- Houses the batteries and electrics of a slope mower in rain and dust; 600 a year.
- Datum: front wall's outer face x 0, centreline y 0, floor's underside z 0.
- Side plates close both ends, 594 mm apart; top limit z 229.
- A door closes the rear, leaning forward 4.4 degrees. Its seat runs from (x 126, z 0) to (109, 225). Six M5 screws: y 0 and ±260, 13 and 213 mm down the seat from its top. A foam seal needs a landing about 20 mm wide all round; at each end a separate jamb, 22 mm wide and welded to the side plate and this part, gives it.
- Front wall: 30 mm grommets at y ±276, z 199; 6.35 mm aerial at y -225, z 196; controller on M5 at y -34.5 and 262.5, z 163.
- Floor: battery strap on M6 at x 50.5, y ±172; units on M5 at (38,±225), (78,±225), (103,208), (103,248).
- Load: 7.2 kg of batteries, on slopes to 45 degrees.

Water gets in at joints, so I fold front wall, top and floor from one 1.5 mm DC01 sheet and leave only the ends for the side plates, which are welded on. Four straight bends do it on a press brake without tooling.

The first two bends turn 22 mm lips up from the floor and down from the top; once the front wall's bends are made, the opposite side would be in the press's way. They lie in the door's leaning plane, give the seal its landing above and below, and stiffen the two long free edges. Six 7.1 mm holes in them take pressed-in threaded inserts, since 1.5 mm sheet is too thin to tap for M5.

The top falls about 4 mm toward the door. Whatever still gets in leaves by four 6 mm drains near the floor's corners. All holes are cut in the flat, and the box is powder coated with the chassis after welding.

The model, in build123d:

```python
"""Rear box. Top, front wall and floor in one sheet, with a lip above and below for the door.

Drawn where it sits in the machine: the brief's datum is at x 337, y 0, z 320.
"""

from math import acos, cos, radians, sin, tan
from build123d import *

SIDES = LEFT, RIGHT = -1, 1
X, Y, Z = Vector(1, 0, 0), Vector(0, 1, 0), Vector(0, 0, 1)
CLEAR = {3: 3.4, 4: 4.5, 5: 5.5, 6: 6.6, 8: 9, 10: 11, 12: 13}  # clearance holes
BODY_Y, SIDE_T, SKIN_T = 300, 3, 1.5
INNER_Y = BODY_Y - SIDE_T
TOP_Z = 549
BOX_X, BOX_FLOOR_Z, BOX_LIP = 337, 320, 22
TAIL_X, TAIL_Z, DOOR_TILT, DOOR_H, DOOR_T = 450, 545, 4.4, 226, 2
DOOR_NUT_D = 7.1
DOOR_NUT_L = 4
DOOR_SEAT = DOOR_T + DOOR_NUT_L - SKIN_T
SILL = (TAIL_Z - BOX_FLOOR_Z - DOOR_SEAT * sin(radians(DOOR_TILT))) / cos(radians(DOOR_TILT))
DRAIN_D, DRAINS = 6, [(x, s * 280) for x in (348, 450) for s in SIDES]
GROMMET_Y, GROMMET_Z, GROMMET_D = 276, 519, 30
DOOR_SCREWS = [(u, v) for v in (-13, 13 - DOOR_H) for u in (-260, 0, 260)]
BATTERY = (98, 151, 95)
BATTERY_X = BOX_X + SKIN_T + BATTERY[0] / 2
STRAP_BOLT_Y = 172
CONTACTOR_AT = (395, 225)
FUSES_AT = (395, -225)
FLOOR_HOLES = 40
EARTH_AT = (440, 228)
BAY_AERIAL_AT = (-225, 516)
TRAY_Y = 114
TRAY_Z = 492
TRAY_SCREW_SPAN = 297
TRAY_SCREW_DOWN = 9


def outline(corners):
    """A face through corners (u, v) or (u, v, radius)."""
    points, spans = [Vector(*c[:2]) for c in corners], []
    for k, (corner, p) in enumerate(zip(corners, points)):
        a, b = (points[k - 1] - p).normalized(), (points[(k + 1) % len(points)] - p).normalized()
        r, half = corner[2] if len(corner) > 2 else 0, acos(max(a.dot(b), -1)) / 2
        spans.append((p + a * (r / tan(half)), p + (a + b).normalized() * (r / sin(half) - r), p + b * (r / tan(half))) if r else (p,))
    arcs = [Edge.make_three_point_arc(*s) for s in spans if len(s) == 3]
    lines = [Edge.make_line(a[-1], b[0]) for a, b in zip(spans, spans[1:] + spans[:1]) if (a[-1] - b[0]).length > 1e-6]
    face = Face(Wire(arcs + lines))
    return face if face.normal_at().Z > 0 else -face


def beside(line, gap):
    """The polyline that runs gap to the left of line."""
    ways = [(Vector(*b[:2]) - Vector(*a[:2])).normalized() for a, b in zip(line, line[1:])]
    normals = [Vector(-w.Y, w.X) for w in ways]
    pairs = zip(normals[:1] + normals, normals + normals[-1:])
    return [tuple(Vector(*p[:2]) + (a + b) * (gap / (1 + a.dot(b))))[:2] for p, (a, b) in zip(line, pairs)]


def folded(line, t, r):
    """Section of a bent sheet: line is one face, the metal lies to its right; r inside each bend, unless a corner gives its own."""
    other, near, far = beside(line, -t), [line[0]], []
    for a, b, c, q in zip(line, line[1:], line[2:], other[1:]):
        turns_left = (b[0] - a[0]) * (c[1] - b[1]) > (b[1] - a[1]) * (c[0] - b[0])
        inside = b[2] if len(b) > 2 else r
        near.append((*b[:2], inside + t * (not turns_left)))
        far.append((*q, inside + t * turns_left))
    return outline([*near, line[-1], other[-1], *far[::-1], other[0]])


def at(x, y, z, way=Z, across=None):
    """A place whose z axis points along way, and its x axis along across."""
    return Location(Plane((x, y, z), x_dir=across or (Y if abs(way.X) > 0.9 else X), z_dir=way))


DOOR = Plane((TAIL_X, 0, TAIL_Z), x_dir=Y, z_dir=(cos(radians(DOOR_TILT)), 0, sin(radians(DOOR_TILT))))
TRAY = Plane((BOX_X + SKIN_T, TRAY_Y, TRAY_Z), x_dir=Y, z_dir=X)
TRAY_SCREWS = [(s * TRAY_SCREW_SPAN / 2, -TRAY_SCREW_DOWN) for s in SIDES]
FLOOR_UNITS = [Pos(*CONTACTOR_AT), Pos(*FUSES_AT), Pos(*EARTH_AT) * Rot(0, 0, 90)]
FLOOR_SCREWS = [tuple((p * Pos(s * FLOOR_HOLES / 2, 0)).position)[:2] for p in FLOOR_UNITS for s in SIDES]

seat = lambda v: tuple(DOOR.from_local_coords((0, v, -DOOR_SEAT)))[::2]
with BuildPart() as box:
    section = folded([seat(BOX_LIP - SILL), seat(-SILL), (BOX_X, BOX_FLOOR_Z), (BOX_X, TOP_Z), seat(0), seat(-BOX_LIP)], SKIN_T, SKIN_T)
    extrude(Plane.XZ * section, amount=INNER_Y, both=True)
    with Locations(DOOR.offset(-DOOR_SEAT)), Locations(*DOOR_SCREWS):
        Hole(DOOR_NUT_D / 2, depth=2 * SKIN_T)
    with Locations(at(BOX_X, *BAY_AERIAL_AT, X)):
        Hole(CLEAR[6] / 2, depth=2 * SKIN_T)
    with Locations(TRAY), Locations(*TRAY_SCREWS):
        Hole(CLEAR[5] / 2, depth=2 * SKIN_T)
    with Locations(*[at(BOX_X, s * GROMMET_Y, GROMMET_Z, X) for s in SIDES]):
        Hole(GROMMET_D / 2, depth=2 * SKIN_T)
    with Locations(*[(BATTERY_X, s * STRAP_BOLT_Y, BOX_FLOOR_Z) for s in SIDES]):
        Hole(CLEAR[6] / 2, depth=2 * SKIN_T)
    for places, d in ((FLOOR_SCREWS, CLEAR[5]), (DRAINS, DRAIN_D)):
        with Locations(*[(x, y, BOX_FLOOR_Z) for x, y in places]):
            Hole(d / 2, depth=2 * SKIN_T)

result = box.part
```
